The cheek is the upright wall that holds one shoulder drive of a heavy robot above its turret. Datum: the shoulder axis, with z outward from the robot's middle plane.

- Above, it carries a round disc of 740 mm radius, whose machined back lies at z = 840. Within 600 mm radius its hub reaches on inward to z = 770. The disc's lower half has thirty M24 threads at 640 and 705 mm radius, and two 20 mm dowels at 672.
- Below, it stands on a machined pad of the turret, 1,200 mm under the axis and reaching out to z = 800. The pad has twenty M24 threads in rows at z = 690 and 770, between x = -362 and 634, and two 20 mm dowel holes at z = 690, x = -226 and 430.
- Torque about the axis: 400 kN m at the drive's peak.
- An end stop, 180 mm wide and 140 long, stands 790 mm under the axis and faces inward. It takes 553 kN sideways if the drive's control fails.
- Cheek and disc must come off sideways as one, without lifting the arm.
- Three a year.

Wall, foot, lap and stop pad lie in different planes, and the shoulder's loads pass through all of them. One sand casting in steel joins them without welds.

The wall is 50 mm thick. Behind the disc, a lap 70 thick takes the thirty M24. These and the foot's are of class 12.9. At about 275 kN each and a friction of 0.1 they grip 30 x 275 x 0.1 x 0.67 = 550 kN m.

The foot turns inward under the drive and is 120 thick. Tipping about either end, its worst screw sees about 51 kN before prying, against a preload of about 275. Three upright ribs, 50 wide, stiffen the wall.

The stop sits in a slot 20 deep, so the slot's side takes the thrust and not the screws: 553 kN on 20 x 140 mm is 198 MPa. The two dowel holes go right through the foot from above. Dowels with a draw thread can be pulled there, and once the screws are out nothing keeps the cheek from sliding off.

CAD program (CadQuery, mm):

```python
"""Near cheek."""

import math
import cadquery as cq

SHOULDER_HIGH = 2000
DRAFT, DRILL_POINT = 1.5, 140
STOCK, LIGHT_STOCK = 10, 4  # left to machine: on the seats of large steel castings, and on lighter faces
PITCH = {3: 0.5, 6: 1, 8: 1.25, 10: 1.5, 12: 1.75, 16: 2, 20: 2.5, 24: 3, 30: 3.5}
CLEARANCE = {3: 3.4, 6: 6.6, 8: 9, 10: 11, 12: 13.5, 16: 17.5, 20: 22, 24: 26, 30: 33}
COUNTERBORE = {8: 15, 10: 18, 12: 20, 16: 26, 20: 33, 24: 40, 30: 48}
DOWEL_D = 20
STOP_SIZE = (140, 180, 165)
STOP_SCREWS = (44, 62)
STOP_SLOT = 20
CHEEK_STOP_R, STOP_SEAT, STOP_PAD, STOP_RIB = 790, 655, (312, 156), (940, 64)  # the end stop: how far under the axis, its slot's floor, its pad, and the rib along the wall behind it
HUB_T = 130
FLOOR_HALF = 800
FLOOR_BOTTOM = 700
PAD_TOP = 800
DISC_R = 740
DISC_HUB_R = 600
DISC_FACE = 900
LAP_FACE = 840
CHEEK_FACE = 880
CARRIER_FACE = DISC_FACE - HUB_T
LAP_ROWS, LAP_STEP, LAP_BOLTS, LAP_DOWEL_R = (640, 705), 10, 16, 672  # two rows of M24 grip 550 kN m
CHEEK_FRONT, CHEEK_REAR, CHEEK_BACK, CHEEK_RIB = -570, 685, 830, 50
FOOT_FROM, FOOT_TO, FOOT_T, FOOT_IN = -400, 675, 120, 640  # cheek's inner foot
FOOT_ROWS, FOOT_FIRST, FOOT_PITCH = (690, 770), 90, 68  # twenty M24, most of them close under the wall, stay under their proof load at the drive's peak
SLOPE = math.tan(math.radians(DRAFT))


def ring(r, angles):
    return [(r * math.cos(math.radians(a)), r * math.sin(math.radians(a))) for a in angles]


def oblong(x0, x1, y0, y1, z=0):
    return cq.Workplane("XY", origin=((x0 + x1) / 2, (y0 + y1) / 2, z)).rect(x1 - x0, y1 - y0)


def drafted(profile, z0, z1, edge=0):
    """A prism that narrows by the draft from z0 toward z1, where its edge is rounded."""
    prism = profile.extrude(abs(z1 - z0), taper=DRAFT)
    if edge:
        prism = prism.faces(">Z").edges().fillet(edge)
    if z1 < z0:
        prism = prism.mirror("XY")
    return prism.translate((0, 0, z0))


STOP_SLOT_W, STOP_SLOT_L = STOP_SIZE[1] + 0.3, 400

FOOT_FRONT, FOOT_REAR = ([s * (FOOT_FIRST + FOOT_PITCH * k) for k in range(count)] for s, count in ((-1, 5), (1, 9)))  # either side of the middle rib
FOOT_BOLTS = [(x, FOOT_ROWS[1]) for x in FOOT_FRONT + FOOT_REAR[:-1]] + [(x, FOOT_ROWS[0]) for x in FOOT_FRONT[-2:] + [FOOT_FRONT[1], FOOT_REAR[4]] + FOOT_REAR[-3:]]
FOOT_DOWELS = [(x, FOOT_ROWS[0]) for x in (FOOT_FRONT[2], FOOT_REAR[5])]


def lap_bolts():
    """The outer row leaves room for the stop's pad."""
    angles = [LAP_STEP * (k - (LAP_BOLTS - 1) / 2) for k in range(LAP_BOLTS)]
    return ring(LAP_ROWS[0], [270 + a for a in angles]) + ring(LAP_ROWS[1], [270 + a for a in angles if abs(a) > LAP_STEP])


LAP_DOWELS = ring(LAP_DOWEL_R, (270 - 5 * LAP_STEP, 270 + 5 * LAP_STEP))
LAP_IN = DISC_HUB_R + 3
LAP_TOP = 50
CHEEK_BOTTOM, FOOT_UNDER = FLOOR_BOTTOM - SHOULDER_HIGH, PAD_TOP - SHOULDER_HIGH
FOOT_SOLE_TO, FOOT_TOP_TO, FOOT_BAYS_TO = FLOOR_HALF + 5, CARRIER_FACE - 10, FOOT_ROWS[1] + 26
FOOT_BAYS, FOOT_BAY_R = ((FOOT_FROM - 90, -CHEEK_RIB / 2 - 5), (CHEEK_RIB / 2 + 5, CHEEK_REAR - CHEEK_RIB - 10)), 40  # between the ribs the bolt face runs on toward the wall


def side(recess_r):
    """The cheek's outline under a round recess."""
    return (
        cq.Sketch()
        .push([((CHEEK_FRONT + CHEEK_REAR) / 2, (CHEEK_BOTTOM - 200) / 2)])
        .rect(CHEEK_REAR - CHEEK_FRONT, -200 - CHEEK_BOTTOM)
        .reset()
        .circle(recess_r, mode="s")
    )


def cheek_casting():
    """The near cheek about the shoulder axis; the disc lies in its recess."""
    skin = side(DISC_R + 3).vertices("not <Y").fillet(4)
    wall = side(DISC_R - 20)
    lap = (
        cq.Sketch()
        .circle(DISC_R - 2)
        .circle(LAP_IN, mode="s")
        .push([(0, -(DISC_R + LAP_TOP) / 2)])
        .rect(2 * DISC_R, DISC_R - LAP_TOP, mode="i")
    )
    cheek = (
        drafted(cq.Workplane("XY").placeSketch(skin), LAP_FACE, CHEEK_FACE)
        .union(drafted(cq.Workplane("XY").placeSketch(wall), LAP_FACE, CHEEK_BACK))
        .union(drafted(cq.Workplane("XY").placeSketch(lap), LAP_FACE, CARRIER_FACE))
    )
    for x, top in ((CHEEK_FRONT + 5, -440), (-CHEEK_RIB / 2, -CHEEK_STOP_R), (CHEEK_REAR - CHEEK_RIB - 5, -300)):
        cheek = cheek.union(drafted(oblong(x, x + CHEEK_RIB, FOOT_UNDER + 20, top), CHEEK_BACK, CARRIER_FACE + 2, 6))
    pad = cq.Sketch().rect(*STOP_PAD).vertices().fillet(12)
    cheek = cheek.union(
        drafted(cq.Workplane("XY", origin=(0, -CHEEK_STOP_R, 0)).placeSketch(pad), CHEEK_BACK, STOP_SEAT - STOP_SLOT)
    )
    rib_h = CHEEK_BACK - STOP_SEAT - 5
    stop_rib = (
        cq.Workplane("XY", origin=(0, -CHEEK_STOP_R, CHEEK_BACK))
        .rect(*STOP_RIB)
        .workplane(offset=-rib_h)
        .rect(STOP_PAD[0] - 30, STOP_RIB[1] - 2 * SLOPE * rib_h)
        .loft(ruled=True)
    )
    foot = drafted(oblong(FOOT_FROM, FOOT_TO, FOOT_UNDER - STOCK - 5, FOOT_UNDER + FOOT_T + STOCK + 5), CHEEK_BACK, FOOT_IN)
    return cheek.union(stop_rib).union(foot)


# The foot's sole and bolt face, and the stop's slot
foot_top = FOOT_UNDER + FOOT_T
cheek = (
    cheek_casting()
    .cut(oblong(FOOT_FROM - 20, FOOT_TO + 5, FOOT_UNDER - 20, FOOT_UNDER, FOOT_IN).extrude(FOOT_SOLE_TO - FOOT_IN))
    .cut(oblong(FOOT_FROM - 20, FOOT_TO + 5, foot_top, foot_top + 20, FOOT_IN).extrude(FOOT_TOP_TO - FOOT_IN))
    .cut(cq.Workplane("XY", origin=(0, -CHEEK_STOP_R, STOP_SEAT)).rect(STOP_SLOT_W, STOP_SLOT_L).extrude(-STOP_SLOT))
)
for x0, x1 in FOOT_BAYS:
    bay = oblong(x0, x1, foot_top, foot_top + 3 * FOOT_BAY_R, FOOT_TOP_TO).extrude(FOOT_BAYS_TO - FOOT_TOP_TO)
    cheek = cheek.cut(bay.edges("|Z").fillet(FOOT_BAY_R))

# Lap bolts, counterbored 20 deep from inside, and lap dowels
above = 2 * LIGHT_STOCK
lap_t = LAP_FACE - CARRIER_FACE
bolt_plane = cq.Workplane("XY", origin=(0, 0, CARRIER_FACE - above))
cheek = (
    cheek.cut(bolt_plane.pushPoints(lap_bolts()).circle(CLEARANCE[24] / 2).extrude(above + lap_t + 1))
    .cut(bolt_plane.pushPoints(lap_bolts()).circle(COUNTERBORE[24] / 2).extrude(above + 20))
    .cut(cq.Workplane("XY", origin=(0, 0, LAP_FACE)).pushPoints(LAP_DOWELS).circle(DOWEL_D / 2).extrude(-lap_t - 1))
)

# M24 threads for the stop
thread_depth = 35
drill_r = (24 - PITCH[24]) / 2
drill_depth = thread_depth + 3 * PITCH[24]
point = drill_r / math.tan(math.radians(DRILL_POINT / 2))
thread = (
    cq.Workplane("XZ")
    .polyline([(0, 0), (12, 0), (12, thread_depth), (drill_r, thread_depth), (drill_r, drill_depth), (0, drill_depth + point)])
    .close()
    .revolve(360, (0, 0, 0), (0, 1, 0))
    .val()
)
cheek = cheek.cut(
    cq.Workplane("XY", origin=(0, -CHEEK_STOP_R, STOP_SEAT))
    .rarray(2 * STOP_SCREWS[1], 2 * STOP_SCREWS[0], 2, 2)
    .eachpoint(lambda loc: thread.moved(loc), True)
)

# Foot bolts and dowels
foot_plane = cq.Workplane("XZ", origin=(0, foot_top, 0))
cheek = (
    cheek.cut(foot_plane.pushPoints(FOOT_BOLTS).circle(CLEARANCE[24] / 2).extrude(FOOT_T + 1))
    .cut(foot_plane.pushPoints(FOOT_DOWELS).circle(DOWEL_D / 2).extrude(FOOT_T + 1))
)

result = cheek
```
